A heavy drum rests on rollers and is turned by hand. At each end a keeper stops it from lifting, ends its turn, and carries the ball plunger (M8 × 16) that clicks into the drum's dimples. The shop needs 60 a year.

Datum: the flat mounting face on a fixed saddle, and the point on it straight below the drum's axis at a radius of 169 mm.

- The drum's end face is 14 mm in front of the mounting face. It has a groove 13 mm wide on the 169 mm radius, with its floor 21 mm in front. The drum floats endwise by 0.3 mm.
- The saddle has a notch 12.2 mm wide at the datum, open upward, and M6 threads 20 mm to either side and 8 mm below.
- Plugs on the drum sweep past down to 8.5 mm above the datum.
- The drum lifts with up to 70 N, and pushes sideways with up to 125 N at the ends of its turn.
- The plunger is adjusted from behind. Saline may drip.

Lift and end stop both act in the groove, so one round nose does both jobs. It is 12 mm across, with 0.5 mm of play on each side of the groove, and 20 mm long, which leaves 1 mm to the floor before the drum floats.

The plunger screws through the nose itself: 18 mm of M8 thread from the tip, then a 9 mm hole from the back for the screwdriver. That makes the root a tube of 12 by 9 mm. With 70 N acting 17 mm out, the stress is 1190 / 116 = 10 MPa, which 6061 carries easily. The push at the end stops loads the root more: the nose has 0.1 mm of room on each side in the notch and bends by less than 0.01 mm, so the notch's sides don't help it. The stress is 125 × 17 / 116 = 18 MPa, which is still easy for 6061. The notch catches the nose only if the plate slips on its screws.

Behind it is a plate 56 × 34 × 12 mm with two M6 clearance holes. Its top edge is 6.5 mm above the nose's axis, 2 mm below the passing plugs. Plate and nose are milled in one from flat bar, nose up, and anodised against saline.

The model, in CadQuery:

```python
"""Keeper. Lies on the saddle's back at z = 0; the ball plunger screws through its nose"""

import cadquery as cq

CLEARANCE = {3: 3.4, 4: 4.5, 5: 5.5, 6: 6.6, 8: 9}
GAP = 160
MANIFOLD_T = 54
INNER_FACE = GAP / 2
SADDLE_X = 126
SADDLE_T = 22
CHEEK_R = 162.5
KEEPER_R = 169
KEEPER_D = 12
TRACK_DEPTH = 7
KEEPER_W, KEEPER_H, KEEPER_T, KEEPER_THREAD, KEEPER_SCREWS = 56, 34, 12, 18, ((-20, -8), (20, -8))
TRACK_FLOOR = MANIFOLD_T - TRACK_DEPTH
KEEPER_L = SADDLE_X + SADDLE_T - INNER_FACE - TRACK_FLOOR - 1

keeper = (
    cq.Workplane("XY")
    .moveTo(0, KEEPER_R - CHEEK_R - KEEPER_H / 2)
    .rect(KEEPER_W, KEEPER_H)
    .extrude(-KEEPER_T)
    .edges("|Z")
    .fillet(4)
    .faces(">Z")
    .workplane(origin=(0, 0, 0))
    .circle(KEEPER_D / 2)
    .extrude(KEEPER_L)
    .faces(">Z")
    .edges()
    .chamfer(0.5)
)
keeper = keeper.faces(">Z").workplane(origin=(0, 0, 0)).hole(8, KEEPER_THREAD)
keeper = (
    keeper.faces("<Z")
    .workplane(origin=(0, 0, 0))
    .hole(CLEARANCE[8], KEEPER_T + KEEPER_L - KEEPER_THREAD)
)
keeper = (
    keeper.copyWorkplane(cq.Workplane("XY"))
    .pushPoints(KEEPER_SCREWS)
    .hole(CLEARANCE[6], KEEPER_T)
)

result = keeper
```
